- Finger grip on the end of a spring-loaded lock bar; there is one on each side of an arm hinge, and both are pulled together.
- It screws onto an M3 stud 5.5 mm long and seats on the bar's 4.94 mm shoulder. The 1.1 mm of stud next to the shoulder has no thread.
- The shoulder stands 0.2 mm outside the hinge's flat cheek, along which the knob slides by 14 mm.
- Pull: 5 to 13 N from the spring for the pair, and more if the bar has wedged.
- Room: a pivot head leaves 10 mm of radius round the bar's axis at the forward end of travel.
- A user must find it at a glance against a black frame, outdoors.
- 3,200 a year.

The knob is a small turned part in 6061, anodised red so that it shows against the black frame.

At 9 mm diameter and 9 mm long it gives a fingertip enough to hook behind, and it stays well inside the 10 mm radius that the pivot head leaves. A groove 2 mm wide, down to 7 mm, runs round the middle for grip, because the pull is across the knob's axis and fingers slide off a plain cylinder. The edges at the two ends have 0.5 mm chamfers. The groove's outer edges lie right where the fingers press and would be sharp if left plain, so they are broken by 0.2 mm.

The M3 thread runs through the inner 6 mm. The stud has no thread in the 1.1 mm next to the shoulder, so the knob seats on the bar's shoulder and not on the thread's end. The stud's 5.5 mm ends inside the knob's thread, which leaves about 4 mm engaged, ample for a finger's pull. Nothing in the knob's shape keeps it from unscrewing when the motors shake the frame, so the thread takes medium threadlocker, on a stud wiped free of grease. The knob can still be unscrewed with hand tools. The outer 3 mm are opened to 4.5 mm, which shortens the tapping and lets the tap run right through.

The model, in CadQuery:

```python
"""Lock knob."""

import cadquery as cq

M3 = 3
KNOB_D, KNOB_L, KNOB_CHAMFER = 9, 9, 0.5
KNOB_WAIST_D, KNOB_WAIST_W, KNOB_RECESS_D, KNOB_RECESS = 7, 2, 4.5, 3
KNOB_WAIST_EDGE = 0.2  # the groove's broken edges spare the fingers

knob = cq.Workplane("XY").circle(KNOB_D / 2).extrude(KNOB_L).edges("%CIRCLE").chamfer(KNOB_CHAMFER)
waist = (
    cq.Workplane("XY", origin=(0, 0, KNOB_L / 2))
    .circle(KNOB_D)
    .circle(KNOB_WAIST_D / 2)
    .extrude(KNOB_WAIST_W / 2, both=True)
)
knob = knob.cut(waist)
knob = (
    knob.edges("%CIRCLE")
    .edges(cq.selectors.RadiusNthSelector(-1))
    .filter(lambda e: abs(e.Center().z - KNOB_L / 2) < KNOB_WAIST_W)
    .chamfer(KNOB_WAIST_EDGE)  # the outer two belong to the end chamfers
)
knob = (
    knob.faces(">Z")
    .workplane(origin=(0, 0, KNOB_L))
    .cboreHole(M3, KNOB_RECESS_D, KNOB_RECESS)  # the thread takes medium threadlocker
)

result = knob
```
